Please design the member that closes the top of a tray support. Two posts of 40 x 8 mm flat bar come up from a foot, leaning inward by 13 degrees. At the top their outer faces are 507 mm apart, and the member is welded on them.

A stiff steel channel under the tray, 52 mm wide inside and 640 long, drops over it. M8 bolts at 188 mm each side of the middle hold the two together. The channel rests over the posts and passes up to 4.1 kN straight down into them. With the load at the tray's other end, the two bolts pull up with 1.7 kN in all. Sideways load bends the corners with 17.6 N m.

The foot's own M8 socket screws lie about 125 mm below, at 160 and 238 mm each side of the middle. They are tightened after this member is welded on, before the tray is fitted. 200 a year, painted, outdoors.

A flat strip of S235, 40 x 8 x 520 mm, laser-cut, is enough, because the channel brings the weight down over the posts. The strip ties them, holds the corners and takes the bolts' pull. It matches the posts' section, fits the channel with 6 mm on each side and passes the posts by 6.5 mm at each end, which gives the weld a ledge.

Six holes are cut. Those at 188 mm are 10.5 mm, wide for M8, since tray and support are welded separately. Those at 160 and 238 mm are 11 mm, for a hex key to reach the foot's screws from above.

Sideways load gives 17,600 / (29 x 64 / 6) = 57 MPa at the outer key holes. The pull is worse: 850 N a bolt, 61 mm inside the post, gives at most 52 N m, or about 170 MPa beside the holes, under the yield of 235.

The part in CadQuery (millimetres):

```python
"""Top bar. Closes the stand; the large holes let a driver through to the bolts of its foot"""

import cadquery as cq

SIDES = (-1, 1)
M8_LOOSE = 10.5
TRAY_BOLT_Y = 188
STAND_W = 40
STAND_T = 8
STAND_BOLT_Y = (160, 238)  # the foot's screws; of the tray's two supports, the rear one has only the outer pair
TOP_BAR_L, TOP_BAR_ACCESS_D = 520, 11

result = (
    cq.Workplane("XY")
    .box(STAND_W, TOP_BAR_L, STAND_T, centered=(True, True, False))
    .translate((0, 0, -STAND_T))
    .edges("|Z")
    .fillet(3)
    .faces(">Z")
    .workplane(origin=(0, 0, 0))
    .pushPoints([(0, side * TRAY_BOLT_Y) for side in SIDES])
    .hole(M8_LOOSE)
    .faces(">Z")
    .workplane(origin=(0, 0, 0))
    .pushPoints([(0, side * y) for side in SIDES for y in STAND_BOLT_Y])
    .hole(TOP_BAR_ACCESS_D)
)
```
